We need a crosspiece over a cabinet's door opening, for the door's two latches to hook behind. Datum: x leftward from the right post's face, y rearward from the back of the left post's flange, z up from the floor; mm.

- Right post: a flat face at x = 0. Two M6 screws pass toward it from the left at y = 16.5, z = 1112 and 1148.
- Left post: a flange from x = 482 to 507. Two M6 screws come through it from the front at x = 493, same heights.
- Latch bolts: 22 wide, at x = 105 and 405. Their front faces lie at y = 2.5 and their tips at z = 1105.5. They drop 12 to release, and must catch by at least 5.
- A door switch, body 26 x 11, clips in from the front at x = 172, z = 1132.
- A foam buffer on the door pushes at x = 255, z = 1133 with 30 N.
- The lid starts at z = 1170.

Indoors; 400 a year.

Latch bolts need a thin, straight edge to hook behind, and there is only 2.5 mm for it. A folded 1.5 mm DC01 sheet leaves 1 mm of play. It is laser cut, folded and powder coated.

The lower edge is left unfolded and lies at z = 1098. The bolts then catch by 7.5 mm and, pushed down 12 mm, clear it by 4.5 mm. The rail is 68 mm high, so it ends 4 mm below the lid. Its top edge folds back 25 mm to stiffen the 504 mm span against the buffer.

The right end folds back 30 mm and lies flat on the post, with two 7 mm holes for its screws. The left end stays flat behind the other post's flange and has two 8.7 mm holes for pressed-in M6 nuts, as those screws come from the front. The switch gets a window of 26.4 x 11.4 mm.

The model, in CadQuery:

```python
"""Top rail.

The origin is the middle of its front face, at x = 252, y = 0, z = 1132 of the brief.
Here x runs leftward, y up and z rearward. The jamb is the right post, the stile the left one.
"""

import math

import cadquery as cq

WIDTH, HEIGHT = 810, 1220
LID_H = 50
EAVES = HEIGHT - LID_H
SKIN = 1.5
FLANGE = 25
INSET = 14
DOOR_W, GAP = 504, 3
JAMB_X = DOOR_W + GAP - WIDTH / 2
SWITCH_W, SWITCH_H, BEZEL = 30, 15, 2
SWITCH_HOLE = (SWITCH_W - 2 * BEZEL + 0.4, SWITCH_H - 2 * BEZEL + 0.4)
RAIL_H = 68
CLINCH_D = 8.7

EDGE_X = WIDTH / 2 - INSET
RAIL_L = JAMB_X + WIDTH / 2 - GAP
RAIL_X, RAIL_Z = JAMB_X - RAIL_L / 2, EAVES - 4 - RAIL_H / 2
RAIL_ZS = (1112, 1148)
SEAT_YS = [z - RAIL_Z for z in RAIL_ZS]

OUT = 2 * SKIN  # outer bend radius
X0, X1 = OUT - RAIL_L / 2, RAIL_L / 2
Y0, Y1 = -RAIL_H / 2, RAIL_H / 2 - OUT


def flange(plane, origin, side, height, length):
    """A folded edge: the bend starts at the origin, goes out to the given side and rises to +z."""
    c = math.sqrt(0.5)
    return (
        cq.Workplane(plane, origin=origin)
        .moveTo(0, 0)
        .threePointArc((side * OUT * c, OUT - OUT * c), (side * OUT, OUT))
        .lineTo(side * OUT, height)
        .lineTo(side * (OUT - SKIN), height)
        .lineTo(side * (OUT - SKIN), OUT)
        .threePointArc((side * SKIN * c, OUT - SKIN * c), (0, SKIN))
        .close()
        .extrude(length)
    )


# A sheet with flanges at +y and -x
part = (
    cq.Workplane("XY", origin=(X0, Y0, 0))
    .box(X1 - X0, Y1 - Y0, SKIN, centered=False)
    .union(flange("YZ", (X0, Y1, 0), 1, FLANGE, X1 - X0))
    .union(flange("XZ", (X0, Y1, 0), -1, 30, Y1 - Y0))
)

# Jamb holes, through the flange at -x
jamb_holes = (
    cq.Workplane("YZ", origin=(-RAIL_L / 2 - 1, 0, 0))
    .pushPoints([(y, 18 - SKIN) for y in SEAT_YS])
    .circle(7 / 2)
    .extrude(OUT + 1)
)

# Stile holes, through the sheet
stile_holes = (
    cq.Workplane("XY", origin=(0, 0, -1))
    .pushPoints([(RAIL_X + EDGE_X, y) for y in SEAT_YS])
    .circle(CLINCH_D / 2)
    .extrude(SKIN + 2)
)

# Door switch
switch_hole = (
    cq.Workplane("XY", origin=(-80, 0, -1))
    .rect(*SWITCH_HOLE)
    .extrude(SKIN + 2)
)

result = part.cut(jamb_holes).cut(stile_holes).cut(switch_hole)
```
